We need the link between a rifle sight's turning sleeve and its sliding stem, one per sight, 400 a year.

Measure from the stem's axis. The stem has a seat 2.00 mm wide, its floor 0.5 mm out; we will mill it with round ends to the length you choose, up to 6 mm. From there the piece passes through a 2.05 mm slot in a fixed tube into the sleeve. The sleeve's square thread is right-hand, 1 mm pitch, with a 5.8 mm bore, 6.6 mm over the grooves, and grooves 0.5 mm wide.

It carries up to 50 N along the stem and stops the stem when it meets the slot's round end. It goes in through the slot, before the sleeve, and must stay in the stem meanwhile. Greased, but fouling gets in.

The teeth must match a helix, so I cut them as a real thread on a round slug, then mill out the strip that is needed. A flat rack would have straight teeth, which do not follow the sleeve's grooves.

The strip is 5 mm long and carries five pitches. Each tooth overlaps the sleeve's thread by 0.35 mm over 2 mm of width, a little less on the two end teeth, so five give about 3.3 mm², and 50 N makes 15 MPa. That leaves plenty for wear.

The thread is 6.5 mm over the tips and 5.7 mm at the root, 0.05 mm clear of the sleeve at each. Teeth are 0.45 mm thick in the 0.5 mm groove.

At 2.01 mm wide, the key is 0.01 mm tight in its seat and holds while the sleeve goes on, yet clears the slot. Its round ends fit the milled seat and meet the slot's round end without a corner. The steel is 42CrMo4, for that stop.

CAD program (CadQuery, mm):

```python
"""Rack."""

import cadquery as cq

PLAY = 0.05
SLEEVE_BORE = 5.8
THREAD_D, PITCH = 6.6, 1  # right-hand square thread
KEYSEAT_W = 2
RACK_X = 0.5
RACK_W = KEYSEAT_W + 0.01
RACK_TEETH = 5
RACK_D, RACK_ROOT_D, RACK_L = THREAD_D - 0.1, SLEEVE_BORE - 0.1, RACK_TEETH * PITCH


def thread_groove(inner_d, outer_d, width, turns):
    """The groove of a square thread, rising from +x."""
    helix = cq.Wire.assembleEdges(
        [
            cq.Wire.makeHelix(PITCH, PITCH, inner_d / 2, center=cq.Vector(0, 0, k * PITCH)).Edges()[0]
            for k in range(turns)
        ]
    )
    return (
        cq.Workplane("XZ")
        .center((inner_d + outer_d) / 4, 0)
        .rect((outer_d - inner_d) / 2, width)
        .sweep(cq.Workplane(obj=helix), isFrenet=True, transition="transformed")
    )


groove = thread_groove(RACK_ROOT_D, RACK_D + 0.4, PITCH / 2 + PLAY, RACK_TEETH + 2)
key = cq.Workplane("YZ", origin=(RACK_X, 0, 0)).slot2D(RACK_L, RACK_W, 90).extrude(RACK_D)

rack = (
    cq.Workplane("XY")
    .cylinder(RACK_L + PITCH / 2, RACK_D / 2)
    .rotate((0, 0, 0), (0, 0, 1), 180)
    .cut(groove.translate((0, 0, -RACK_L / 2 - PITCH)))
    .intersect(key)
)

result = rack
```
